- Holds the laser obstacle scanner in the nose of a warehouse robot.
- Datum: the top of the steel base plate, at two M5 tapped holes 36 mm apart, side by side across the robot.
- Scanner: 150 g, 50 × 60 mm base, four M4 threads at 36 × 36 mm in its underside. Its centre is 62 mm ahead of the datum holes.
- Its beam leaves 55 mm above its base and must pass a slot centred 117 mm above the base plate.
- It sees 3 m ahead, so tilt matters; expect shocks of 5 g.
- A curved rim stands 105 mm ahead of the holes.
- Dry, dusty air. 1,500 a year.

The beam's height puts the scanner's seat at 117 − 55 = 62 mm above the base plate. A Z of 5 mm S235 reaches it with two bends and no welding. The upright stands 22 mm ahead of the foot's screws, which keeps them open to a key from above. The space under the top flange lets the scanner's M4 screws go in from below.

Stiffness counts more than strength. At 5 g the scanner pulls with 7.4 N, 40 mm from the upright. Over a width of 56 mm, flange and upright together tilt by about 0.2 mrad, or 0.6 mm at 3 m. The bends can tilt the beam far more: an error of 0.5° in each, common on a press brake, can add up to 1°, or 52 mm at 3 m. The drawing must therefore hold the top flange parallel to the foot within 0.5 mm over its 60 mm of flat, which leaves 25 mm at 3 m.

The flange ends 89 mm ahead of the holes, short of the rim. Laser cutting and a press brake need no special tool, and powder coat protects the edges.

CAD program (CadQuery, mm):

```python
"""Scanner bracket. x points ahead and z up, from the floor under the robot's middle.
The datum, midway between the two M5 holes on top of the base plate, is at x = 392, y = 0, z = 30."""

import cadquery as cq
from cadquery.selectors import NearestToPointSelector

FLOOR = 25  # height of the base plate's underside above the floor
BASE_T = 5
BASE_TOP = FLOOR + BASE_T
BRACKET_T = 5
SCANNER_X, SCANNER_Z, SCANNER_SCREWS, SCANNER_FOOT_X = 454, 92, 36, 392
FOOT_PITCH = 36
CLEAR = {3: 3.4, 4: 4.5, 5: 5.5, 6: 6.6, 8: 9, 10: 11, 12: 12.5, 16: 16.5}  # clearance holes by thread, ISO 273 to M10; only M4 and M5 are used here

foot, top, web = BASE_TOP + BRACKET_T, SCANNER_Z - BRACKET_T, SCANNER_FOOT_X + 22
back, front = web - BRACKET_T / 2, web + BRACKET_T / 2


def bend(x, z):
    """Selects the edge across the sheet at a corner of its section."""
    return NearestToPointSelector((x, 0, z))


bracket = (
    cq.Workplane("XZ")
    .polyline([
        (SCANNER_FOOT_X - 10, BASE_TOP),
        (front, BASE_TOP),
        (front, top),
        (SCANNER_X + 27, top),
        (SCANNER_X + 27, SCANNER_Z),
        (back, SCANNER_Z),
        (back, foot),
        (SCANNER_FOOT_X - 10, foot),
    ])
    .close()
    .extrude(28, both=True)
    # inside, then outside of the two bends
    .edges("|Y").edges(bend(back, foot) + bend(front, top)).fillet(BRACKET_T)
    .edges("|Y").edges(bend(front, BASE_TOP) + bend(back, SCANNER_Z)).fillet(2 * BRACKET_T)
)

# M5 holes in the foot
bracket = (
    bracket.copyWorkplane(cq.Workplane("XY", origin=(SCANNER_FOOT_X, 0, foot)))
    .pushPoints([(0, FOOT_PITCH / 2), (0, -FOOT_PITCH / 2)])
    .hole(CLEAR[5], BRACKET_T)
)

# M4 holes for the scanner
bracket = (
    bracket.copyWorkplane(cq.Workplane("XY", origin=(SCANNER_X, 0, SCANNER_Z)))
    .rarray(SCANNER_SCREWS, SCANNER_SCREWS, 2, 2)
    .hole(CLEAR[4], BRACKET_T)
)

result = bracket
```
